- A drone's arm folds down about a hinge. This sprung pin, lifted by hand, keeps it spread.
- Datum: underside of the arm's tongue, on the pin's axis, up positive.
- Tongue: a 9 mm bore from 0 to 16, then a 5 mm bore to its top at 18.5.
- Body: a 6 mm hole in line, starting 1.7 mm below the datum. Any arm must lock on any body.
- Spring: 8 mm outside, 6.8 mm inside, pushing down from the roof of the 9 mm bore; 12 mm long when locked, and not to be pressed below 5 mm.
- Knob: tapped M4, 8 mm high, resting on the tongue's top when locked.
- A hard landing puts 1.1 kN across the pin where it enters the body.
- Spray chemicals, mud, daily rinsing.
- 800 a year.

Because of the 1.7 mm gap, the landing load bends the pin as well as shearing it. The nose is 5.6 mm across, which leaves 0.4 mm of play so that any arm finds its hole. It reaches 7 mm down, so 5.3 mm enters the body. With the load at the middle of the gripped length above the tip's 1 mm chamfer, 3.9 mm below the step, bending is 1,100 x 3.9 / 17.2 = 250 MPa, about where soft stainless yields. So I turn it from 420 and harden it, tempered back to keep the thread tough.

An 8.85 mm collar, 4 mm high, guides it in the large bore and carries the spring. Above it a 6.2 mm step fits inside the spring and ends at 9 mm, so it meets the bore's roof after 7 mm of lift: the nose is then fully withdrawn and the spring still has 5 mm. A 4.85 mm stem runs through the small bore to a 3 mm undercut and the M4 thread for the knob.

The model, in CadQuery:

```python
"""Lock pin. z = 0 is the tongue's underside. Pulled up, the step over the collar stops on the bore's roof."""

import cadquery as cq

LEAD_IN = 0.5
TONGUE_Z = 18.5
TONGUE_TOP = 37
LOCK_TRAVEL = 7
LOCK_HOLE, LOCK_BORE, LOCK_BORE_DEPTH, LOCK_STEM_D = 6, 9, 16, 5
NOSE_PLAY, GUIDE_PLAY = 0.4, 0.15  # the nose finds its hole whichever arm is on the body
LOCK_COLLAR, LOCK_STOP_D, LOCK_THREAD = 4, 6.2, 7

nose, collar, stem = (LOCK_HOLE - NOSE_PLAY) / 2, (LOCK_BORE - GUIDE_PLAY) / 2, (LOCK_STEM_D - GUIDE_PLAY) / 2
stop, shoulder = LOCK_BORE_DEPTH - LOCK_TRAVEL, TONGUE_TOP - TONGUE_Z
top = shoulder + LOCK_THREAD

pin = (
    cq.Workplane("XZ")
    .polyline([
        (0, -LOCK_TRAVEL), (nose - 1, -LOCK_TRAVEL), (nose, -LOCK_TRAVEL + 1), (nose, 0),
        (collar - 0.3, 0), (collar, 0.3), (collar, LOCK_COLLAR - 0.3), (collar - 0.3, LOCK_COLLAR),
        (LOCK_STOP_D / 2, LOCK_COLLAR), (LOCK_STOP_D / 2, stop), (stem, stop), (stem, shoulder),
        (1.5, shoulder), (1.5, shoulder + 1.5), (2, shoulder + 1.5),
        (2, top - LEAD_IN), (2 - LEAD_IN, top), (0, top),
    ])
    .close()
    .revolve(360, (0, 0, 0), (0, 1, 0))
)

result = pin
```
